At the lower corners of a wall rack a gate's weight slides on a pad, and at all four corners a spring pin of 8 mm locks into such a pad; this hand is used twice a rack, 3,000 a year, and never greased. Measured from the pin's axis on a 3 mm steel flat, the pad has a hole of 12 at the axis and an M4 thread 16 inboard and 18 behind to hold it, and the flat begins 12.6 in front, at the top of a 35 degree slope up which the pin arrives. A steel sole 14 wide stands 4 mm above the flat, starts 8 from the pin and swings from pointing backward to pointing inboard under 760 N, while the pin, whose 2.5 chamfer leaves a tip of 3 mm, may arrive 3 mm off centre and then pushes sideways with up to 1.4 kN.

Dry sliding under a steel sole calls for PTFE-filled acetal, and the shape suits an injection mould with a straight pull; the sides have 1 degree of draft. The pad fills the 4 mm under the sole and carries it through its quarter turn. With the sole inboard, which then overhangs the front bevel a little, 760 N on about 12 × 16 mm is 4 MPa.

The front edge is bevelled at 35 degrees down to a land of 0.6, so the pin's climb carries on over it. The bore is 8.6, opening to 10.6 in a funnel 2 deep. With the pin's 3 mm tip that catches it 3.8 off centre.

A shank of 11.8, 5 long, lines the steel's hole, so the pin never bears on a sheet edge. The bore is full for 7 mm: 1,400 / (8 × 7) is 25 MPa. The sole passes over the screw in mid-swing, so its countersink sets the head 0.7 below the surface.

The part in FreeCAD (millimetres):

```python
"""Strike right. Wear pad for the skid and lined hole for the pin; its nose continues the ramp. Origin on the ramp's flat, at the pin."""

from math import radians, tan

import FreeCAD as App
import Part
from FreeCAD import Vector

M4_CLEAR = 4.5
RAMP_SLOPE = 35
STRIKE_T, STRIKE_LAND, STRIKE_X, STRIKE_Y = 4, 0.6, (-24, 6.5), (-11, 26)
STRIKE_BORE, FUNNEL, SHANK, SHANK_PLAY = 8.6, (1, 2), (12, 5), 0.2
STRIKE_SCREW, SINK = (-16, 18), 0.7
SCREW_HEAD = 8.96  # ISO 10642 M4
CORNER, DRAFT = 2, 1

(left, right), (front, back) = STRIKE_X, STRIKE_Y
bevel = (STRIKE_T - STRIKE_LAND) / tan(radians(RAMP_SLOPE))
lean = STRIKE_T * tan(radians(DRAFT))


def prism(points, direction):
    """Closed polygon through the points, extruded along direction."""
    wire = Part.makePolygon([Vector(*p) for p in points + points[:1]])
    return Part.Face(wire).extrude(direction)


# Drafted pad: two crossing prisms, with a quarter cone in each corner
across = prism(
    [
        (left, front + CORNER, 0),
        (right, front + CORNER, 0),
        (right - lean, front + CORNER, STRIKE_T),
        (left + lean, front + CORNER, STRIKE_T),
    ],
    Vector(0, back - front - 2 * CORNER, 0),
)
along = prism(
    [
        (left + CORNER, front, 0),
        (left + CORNER, back, 0),
        (left + CORNER, back - lean, STRIKE_T),
        (left + CORNER, front + lean, STRIKE_T),
    ],
    Vector(right - left - 2 * CORNER, 0, 0),
)
corners = []
for x, y, angle in [
    (right - CORNER, back - CORNER, 0),
    (left + CORNER, back - CORNER, 90),
    (left + CORNER, front + CORNER, 180),
    (right - CORNER, front + CORNER, 270),
]:
    corner = Part.makeCone(CORNER, CORNER - lean, STRIKE_T, Vector(x, y, 0), Vector(0, 0, 1), 90)
    corner.rotate(Vector(x, y, 0), Vector(0, 0, 1), angle)
    corners.append(corner)
pad = across.multiFuse([along] + corners).removeSplitter()

nose = prism(
    [
        (left, front, STRIKE_LAND),
        (left, front + bevel, STRIKE_T),
        (left, front, STRIKE_T),
    ],
    Vector(right - left, 0, 0),
)
shank = Part.makeCylinder((SHANK[0] - SHANK_PLAY) / 2, SHANK[1], Vector(0, 0, -SHANK[1]))
bore = Part.makeCylinder(STRIKE_BORE / 2, SHANK[1] + STRIKE_T + 2, Vector(0, 0, -SHANK[1] - 1))
funnel = Part.makeCone(
    STRIKE_BORE / 2,
    STRIKE_BORE / 2 + FUNNEL[0],
    FUNNEL[1],
    Vector(0, 0, STRIKE_T - FUNNEL[1]),
)

screw = Part.makeCylinder(M4_CLEAR / 2, STRIKE_T + 2, Vector(*STRIKE_SCREW, -1))
sink_radius = SCREW_HEAD / 2 + SINK
countersink = Part.makeCone(
    0, sink_radius, sink_radius, Vector(*STRIKE_SCREW, STRIKE_T - sink_radius)
)

strike = pad.cut(nose).fuse(shank)
for tool in (bore, screw, countersink, funnel):
    strike = strike.cut(tool)

result = strike.removeSplitter()
Part.show(result)
```
